The plywood base of a benchtop rig has an opening in its underside, 304 × 100 mm with 15 mm corner radii, and this part closes it against dust and fingers while staying removable for service. A slot for an 11 mm cable, 18 mm wide (y = -14 to 4 mm), 33 mm high and open below, runs from the opening's +x end out through the base's edge, 191 mm from the opening's centre. Inside are loose leads and a motor whose end stops 6 mm above the underside; outside, four rubber feet 20 mm across and only 3 mm high stand at (±175, ±77) mm from the opening's centre, so nothing may hang below the wood, which is 43 mm thick (a layer of 18 mm glued under one of 25 mm) and may be recessed. It bears no load beyond the leads that rest on it, works indoors, and is made once a year.

With 3 mm feet, the cover has to lie flush in a recess. A flat sheet of 5052-H32 aluminium, laser cut, needs no bending and no tooling.

It is 3 mm thick. That leaves 3 mm between cover and motor, and it gives the 6.2 mm countersinks, about 1.4 mm deep, enough metal for flush screw heads.

The outline of 330 × 140 mm overlaps the opening by 13 mm at the ends and 20 mm along the sides. At the +x end the cable slot breaks this overlap over a width of 18 mm, and the slot's last 26 mm lie beyond the cover, so with the cover alone dust and a finger could get in under the cable. A plug of firm closed-cell foam therefore goes with the cover, 33 mm high and 26 mm long, to fill the slot from the cover's edge to the base's. It is 20 mm wide, so the slot squeezes it by 2 mm and holds it. A 10 mm hole, its middle 24 mm above the plug's underside, grips the cable; it is slit open to the top, so that the plug can be pressed in from below with the cable in place. The 15 mm corner radii match what a router leaves in the recess, and they keep the corners 8 mm from the feet.

Six screws sit in two rows at y = ±60 mm, midway between the opening's edge and the cover's edge, and 130 mm apart along the length.

The part in OpenSCAD (millimetres):

```openscad
// Plinth cover.

$fn = 96;

CLEAR = 3.4;  // M3, ISO 273, medium
SINK = 6.2;  // 90 degree countersink: diameter
LID_L = 330;  // a foam plug, cut separately, fills the cable slot beyond the +x end
LID_W = 140;
LID_T = 3;
LID_R = 15;
LID_SCREWS = [for (x = [-130, 0, 130], y = [-60, 60]) [x, y]];
eps = 0.01;

module outline(length, width, r) {
    offset(r = r)
        square([length - 2 * r, width - 2 * r], center = true);
}

// A through hole, countersunk from below.
module screw_hole(d, sink, depth) {
    rotate_extrude()
        polygon([
            [0, -eps],
            [sink / 2 + eps, -eps],
            [d / 2, (sink - d) / 2],
            [d / 2, depth + eps],
            [0, depth + eps]
        ]);
}

difference() {
    linear_extrude(height = LID_T)
        outline(LID_L, LID_W, LID_R);

    // Screw holes
    for (p = LID_SCREWS)
        translate(p)
            screw_hole(CLEAR, SINK, LID_T);
}
```
